A 16 mm ball screw turns at up to 3,000 rpm inside a hollow steel rod that slides over it at up to 500 mm/s. With the rod run in, 332 mm of screw stands free beyond its nut, and this part keeps the free end from swinging against the rod. It sits on a 9.96 mm spigot at the screw's end, between the screw's shoulder and a retaining ring 10.1 mm further on. The rod's bore is 28.575 mm and does not turn. Air must pass from one side to the other as the rod moves. There is no steady side load, only whip, and the place cannot be reached in service. The yearly need is 36.

It rubs on steel at speed, out of reach of a grease gun, so I make it of acetal, which runs on steel with little grease and does not score the bore. It is a plain ring turned from bar.

The outside is 28 mm, which leaves 0.29 mm a side in the rod: close enough to catch the whip, and loose enough not to fight the screw's nut over the true axis. Each end tapers by 1 mm over 1 mm, so the rod slides over it without catching. The 10 mm bore runs free on the spigot, and the 10 mm length leaves 0.1 mm of end play under the retaining ring.

The gap round the ring gives the air only about 26 mm², so three 4 mm holes on a 20 mm circle add 38 mm². They leave 2 mm of wall outside, thinning to 1 mm at the tapered ends, and 3 mm inside.

CAD program (CadQuery, mm):

```python
"""Screw steady."""

import math
import cadquery as cq


def on_circle(d, count, first=45):
    return [(d / 2 * math.cos(math.radians(first + 360 * k / count)), d / 2 * math.sin(math.radians(first + 360 * k / count))) for k in range(count)]


SCREW_END = 10
STEADY_D, STEADY_L = 28, 10
AIR_D = 4
STEADY_AIR = on_circle(20, 3, 60)

result = (
    cq.Workplane("XY")
    .circle(STEADY_D / 2)
    .extrude(STEADY_L)
    .faces("<Z or >Z")
    .chamfer(1)
    .cut(cq.Workplane("XY").circle(SCREW_END / 2).extrude(STEADY_L))
    .cut(cq.Workplane("XY").pushPoints(STEADY_AIR).circle(AIR_D / 2).extrude(STEADY_L))
)
```
